- Shuts the encoder space at the back of a servo motor against dust and dripping water (IP 51).
- It comes off whenever the encoder is changed, and its seal will stick.
- Measured from the joint face, on the motor's axis: the body has a 76 mm bore, 5.5 mm deep, with a lead-in.
- M3 threads at (±38.6, ±15.5), 8.5 mm deep.
- The body's end is about 84 mm wide and 86 mm high, with side lobes and a flat top; the cover should follow it.
- Room behind the joint: 15 mm. Leads lie inside, so no sharp edges there.
- No load beyond handling.
- Yearly need: 10,000.

The outline has lobes, slopes and a flat top, and a die casting in A380 gives all of it without milling. Only the joint face and the pilot are turned.

The pilot is 75.94 mm across and 5 mm long, so it enters the 76 mm bore and stops short of its end. A groove 2 mm wide and 1.12 mm deep holds a 1.5 mm O-ring. Sealing on the pilot keeps the joint face metal to metal, so the four screws don't set the squeeze.

The plate is 3 mm thick at its rim and its middle is crowned by 2.5 mm. The inside is hollowed with rounded corners, but these face inward and can't cut a lead. The edge that the leads can rub on is the one round the hollow's mouth, at the pilot's end. Left sharp, it could chafe through their insulation, so it is cast with a radius of 0.5 mm. Screw holes are cast with a slight taper and need no drilling. Two notches, 7 mm wide and 1.5 mm high, at top and bottom let a blade lift the cover off its sticking seal.

CAD program (build123d, mm):

```python
"""Rear cover."""

from math import radians, tan
from build123d import *

FRAME = 86
HALF = FRAME / 2
STOCK = 0.5
DRAFT = 1.5
CORE_DRAFT = 3
CAST_R = 0.8
SMALL_CAST_R = 0.5
SPIGOT_L = 6
GLAND_DEPTH = 1.12
GLAND_W = 2
GLAND_Z = 2
REAR_FLANGE_T, REAR_L = 3.5, 24
SLOPE_FRONT, SLOPE_REAR = 60, 58.5  # x + y on the sloping faces
LOBE_FRONT, LOBE_REAR, LOBE_R = 21.5, 19, 2
PLATFORM_Y, PLATFORM_HALF = 44, 22
WELL_D = 76
COVER_SCREWS = [(i * 38.6, j * 15.5) for i, j in ((1, 1), (-1, 1), (-1, -1), (1, -1))]
COVER_T, CROWN_H, COVER_PILOT_D, COVER_PILOT_L = 3, 2.5, WELL_D - 0.06, 5
PRY_NOTCH = (7, 2, 1.5)
ON_FLOOR = (Align.CENTER, Align.CENTER, Align.MIN)


def lean(height, angle=DRAFT):
    return height * tan(radians(angle))


def outline(corners, plane=Plane.XY):
    """A face through corners (u, v), or (u, v, radius) where one is rounded."""
    with BuildSketch(plane) as sketch:
        with BuildLine():
            Polyline([c[:2] for c in corners], close=True)
        make_face()
        for u, v, radius in (c for c in corners if len(c) > 2):
            fillet(sketch.vertices().sort_by_distance((u, v, 0))[0], radius)
    return sketch.sketch


def section(corners):
    """Half a section through the z axis, from corners (radius, z)."""
    return outline(corners, Plane.XZ)


def both_sides(right):
    """Corners of the right half, and their mirror images."""
    return right + [(-c[0], *c[1:]) for c in reversed(right)]


def spigot_edge(d, joint, way, length=SPIGOT_L):
    """Corners (radius, z) of a spigot from its root to its tip, with the O-ring groove and the lead-in."""
    r, root = d / 2, d / 2 - GLAND_DEPTH
    steps = [(r, 0), (r, GLAND_Z), (root, GLAND_Z), (root, GLAND_Z + GLAND_W), (r, GLAND_Z + GLAND_W), (r, length - 0.5), (r - 0.5, length)]
    return [(radius, joint + way * z) for radius, z in steps]


def rear_corners(z, stock=0.0):
    """The body's outline, which the cover carries on: side lobes, sloping faces and flat top. Only here z counts from the body's front, so that the cover's joint face is at REAR_L."""
    t, back = (z - REAR_FLANGE_T) / (REAR_L - REAR_FLANGE_T), lean(z - REAR_FLANGE_T, 2)
    slope, lobe = SLOPE_FRONT + t * (SLOPE_REAR - SLOPE_FRONT) - 0.5, LOBE_FRONT + t * (LOBE_REAR - LOBE_FRONT)
    side, top = HALF - 0.3 - back, PLATFORM_HALF + 0.4 - back
    quarter = [(side, lobe, LOBE_R), (slope - lobe, lobe, 1), (top, slope - top, 1)]
    lower = [(c[0], -c[1], c[2]) for c in reversed(quarter)]
    return both_sides([(slope - side, -side, 3), *lower[1:], *quarter, (top, PLATFORM_Y + stock) if stock else (top, PLATFORM_Y - back + lean(REAR_L - REAR_FLANGE_T, 2), 1)])


def pry_notches():
    # two notches in the cover's joint face, top and bottom, where a blade lifts it off its O-ring
    width, depth, height = PRY_NOTCH
    rim = [corner[1] for corner in rear_corners(REAR_L)]
    with BuildPart() as notches:
        with BuildSketch(Plane.XY.offset(-STOCK)):
            with Locations((0, max(rim) - depth + HALF / 2), (0, min(rim) + depth - HALF / 2)):
                RectangleRounded(width, HALF, 1)
        extrude(amount=STOCK + height, taper=CORE_DRAFT)
    return notches.part


def cover_casting():
    # a shallow cap on a round pilot
    r, tip = COVER_PILOT_D / 2, -COVER_PILOT_L
    with BuildPart() as cover:
        loft([outline(rear_corners(REAR_L + z), Plane.XY.offset(z)) for z in (-STOCK, COVER_T)], ruled=True)
        revolve(section([(0, tip), (r + STOCK, tip), (r + STOCK + 0.15, -STOCK, CAST_R), (r + 1.8, -STOCK), (r, COVER_T), (r - 2.5, COVER_T, 1), (r - 3.5, COVER_T + CROWN_H, 2), (0, COVER_T + CROWN_H)]), Axis.Z)
        revolve(section([(0, tip), (r - 3.5, tip), (r - 3.9, 0, 2), (r - 6, COVER_T, 1.5), (0, COVER_T)]), Axis.Z, mode=Mode.SUBTRACT)
        # the leads can rub on the hollow's mouth
        fillet(cover.edges(Select.LAST).group_by(Axis.Z)[0], SMALL_CAST_R)
        with Locations([(*at, -STOCK) for at in COVER_SCREWS]):
            Cone(1.65, 1.85, COVER_T + STOCK, align=ON_FLOOR, mode=Mode.SUBTRACT)
        add(pry_notches(), mode=Mode.SUBTRACT)
    return cover.part


with BuildPart() as cover:
    add(cover_casting())
    revolve(section([(FRAME, 0), *spigot_edge(COVER_PILOT_D, 0, -1, COVER_PILOT_L), (FRAME, -COVER_PILOT_L)]), Axis.Z, mode=Mode.SUBTRACT)

result = cover.part
```
